In a robot's wrist this piece joins the last motor to its reducer, and the reducer to the cast wrist. Take the reducer's mounting face as zero: its flange is 228 mm across with twenty M8 screws at 104 mm radius, in four groups of five 9.5° apart centred on the diagonals, and its 170 mm body reaches 45 mm back. The wrist's face lies 10 mm back, with a 188 mm bore behind it, and the screws end there. The motor's face must be 70 mm back; it has a 110 mm pilot and four M8 at 72.5 mm radius on the diagonals, weighs 13 kg and gives 43 N m at peak. The joint passes 2.5 kN m of torque and 1.35 kN m of bending. Grease is filled and drained 44 mm back, at top and bottom. 100 a year.

The reducer's body lies between the two mounting faces, so the piece becomes a cup: a flange in front, a wall round the reducer, and a floor for the motor. I turn it from C45 bar and bore the reducer's seat and the motor's pilot in one chucking, because the motor's gear runs straight into the reducer.

The joint's torque and bending pass through the 10 mm flange, which is only clamped between reducer and wrist. The wall carries little more than the motor, so 8.9 mm is enough, and it fits the wrist's bore with 0.12 mm of play all round.

The floor is 20 mm thick, for 13 mm of M8 thread with some drill depth under it. It starts 5 mm behind the reducer, which leaves a space for grease. An O-ring groove at 60 mm radius seals the motor's face. Two M10x1 ports in the wall, opposite each other, fill and drain the space.

The part in OpenSCAD (millimetres):

```openscad
// Axis 6 plate.

$fn = 96;
eps = 0.01;

CLEARANCE_8 = 9;
CORD_WIDTH = 4;  // of an O-ring's groove
CORD_DEPTH = 2.3;
PLATE_6_FLANGE = 10;
PLATE_6_DEPTH = 70;
PLATE_6_R = 94;

// 130 frame: pilot 110, four M8 on 145
MOTOR_PILOT_R = 55;
MOTOR_RING_R = 60;
MOTOR_BOLT_R = 72.5;

REDUCER_6_FLANGE_R = 114;
REDUCER_6_BACK_R = 85;
REDUCER_6_BOLT_R = 104;

PORTS_6_Z = -44;  // fill and drain of axis 6, each under a plug in the wrist body
PLATE_6_FLOOR = 20;
PLATE_6_PILOT = PLATE_6_R - 0.12;

module plate_6_profile() {
    bottom = -PLATE_6_DEPTH;
    floor_z = PLATE_6_FLOOR - PLATE_6_DEPTH;
    polygon([
        [MOTOR_PILOT_R, bottom + 0.8],
        [MOTOR_PILOT_R + 0.8, bottom],
        [PLATE_6_PILOT - 1, bottom],
        [PLATE_6_PILOT, bottom + 1],
        [PLATE_6_PILOT, -PLATE_6_FLANGE],
        [REDUCER_6_FLANGE_R - 0.5, -PLATE_6_FLANGE],
        [REDUCER_6_FLANGE_R, -PLATE_6_FLANGE + 0.5],
        [REDUCER_6_FLANGE_R, -0.5],
        [REDUCER_6_FLANGE_R - 0.5, 0],
        [REDUCER_6_BACK_R + 0.8, 0],
        [REDUCER_6_BACK_R, -0.8],
        [REDUCER_6_BACK_R, floor_z],
        [MOTOR_PILOT_R, floor_z]
    ]);
}

module groove_profile() {
    translate([MOTOR_RING_R - CORD_WIDTH / 2, -PLATE_6_DEPTH - eps])
        square([CORD_WIDTH, CORD_DEPTH + eps]);
}

// A tapped hole down from z = 0, with a chamfered mouth and a drill point.
module tapped(size, d, thread, depth) {
    r = d / 2;
    mouth = size / 2;
    rotate_extrude()
        polygon([
            [0, eps],
            [mouth + 0.5, eps],
            [mouth + 0.5, 0],
            [mouth, -0.5],
            [mouth, -thread],
            if (depth > thread) [r, -thread],
            [r, -depth],
            [0, -depth - 0.6 * r]
        ]);
}

module case_bolts() {
    for (group = [0:3], k = [-2:2])
        rotate([0, 0, 45 + 90 * group + 9.5 * k])
            translate([REDUCER_6_BOLT_R, 0, -PLATE_6_FLANGE - 1])
                cylinder(d = CLEARANCE_8, h = PLATE_6_FLANGE + 2);
}

module motor_bolts() {
    for (k = [0:3])
        rotate([0, 0, 45 + 90 * k])
            translate([MOTOR_BOLT_R, 0, -PLATE_6_DEPTH])
                rotate([180, 0, 0])
                    tapped(8, 6.8, 13, 13 + 2 * 1.25);
}

// M10x1 for DIN 906 plugs.
module ports() {
    wall = PLATE_6_R - REDUCER_6_BACK_R + 1;
    for (side = [-1, 1])
        translate([0, 0, PORTS_6_Z])
            rotate([90 * side, 0, 0])
                translate([0, 0, PLATE_6_R])
                    tapped(10, 9, wall, wall);
}

difference() {
    rotate_extrude($fn = 360)
        difference() {
            plate_6_profile();
            groove_profile();
        }
    case_bolts();
    motor_bolts();
    ports();
}
```
